Landing leg for a spray drone, for two of its four corners. Datum is the skid's axis, measured up the leg's own axis, which leans 20.6° from upright.

At the bottom, a tee on the skid has a socket from 13 to 46 mm, 20.1 mm wide at its floor and 20.7 mm at its mouth, with an M4 cross bolt at 34 mm. At the top, the hub's socket has a 20.1 mm bore from 547 to 589 mm, with its M4 cross bolt at 561 mm. Seen from the hub, the upper bolt is turned 13.5° anticlockwise from the lower. A tank clamp of 20.05 mm bore grips the leg at 386 mm.

A hard landing pushes up with 324 N at the skid, which may slide sideways. The upper bolt lies in the plane of that bending. Grit, wet grass and chemicals are normal. Make 600 a year.

Three round bores on one axis call for a straight 20 mm tube. The question is its wall.

At the upper bolt the landing load acts 197 mm to the side, giving 324 x 0.197 = 64 N m. The bolt's hole cuts the most stressed fibres. With a 1.5 mm wall, 268 mm³ of section modulus is left: 240 MPa, under the 276 MPa yield of 6061-T6. A 1 mm wall leaves 194 mm³ and 330 MPa, and would bend. This takes no credit for the socket's support around the hole, but it isn't a wide margin.

Sawn to 576 mm, the tube reaches both socket floors, so landing loads pass through its ends and the bolts only hold it in. The two 4.2 mm holes are drilled in a jig that sets the 13.5° between them. Anodising protects it against grit and chemicals.

The model, in CadQuery:

```python
"""Leg. z runs up it from its lower end, which lies 12.8 mm up from the skid's axis."""

import math
import cadquery as cq

ARM_Z = 610
PLATE_T = 2
HUB_GAP = 44
HUB_UNDER = ARM_Z - HUB_GAP / 2 - PLATE_T
LEG_D, LEG_WALL, LEG_L, LEG_LEAN, LEG_SPLAY = 20, 1.5, 576, 20, 5
CUSHION_D = 36
LEG_TILT = math.degrees(math.acos(math.cos(math.radians(LEG_LEAN)) * math.cos(math.radians(LEG_SPLAY))))
LEG_SPAN = (HUB_UNDER - CUSHION_D / 2) / math.cos(math.radians(LEG_TILT))
SOCKET_SEAT = 18
SOCKET_BOLT = 46
TEE_BOLT = 34
BOLT_HOLE = 4.2
LEG_START = LEG_SPAN - SOCKET_SEAT - LEG_L
LEG_TWIST = math.degrees(math.atan2(math.sin(math.radians(LEG_SPLAY)), math.tan(math.radians(LEG_LEAN))))


def cross_hole(d, z, turn=0):
    """A hole right through, square to the z axis; along x unless turned."""
    return (
        cq.Workplane("YZ")
        .circle(d / 2)
        .extrude(LEG_D, both=True)
        .rotate((0, 0, 0), (0, 0, 1), turn)
        .translate((0, 0, z))
    )


leg = (
    cq.Workplane("XY")
    .circle(LEG_D / 2)
    .circle(LEG_D / 2 - LEG_WALL)
    .extrude(LEG_L)
    .cut(cross_hole(BOLT_HOLE, TEE_BOLT - LEG_START))
    .cut(cross_hole(BOLT_HOLE, LEG_L + SOCKET_SEAT - SOCKET_BOLT, LEG_TWIST))
)

result = leg
```
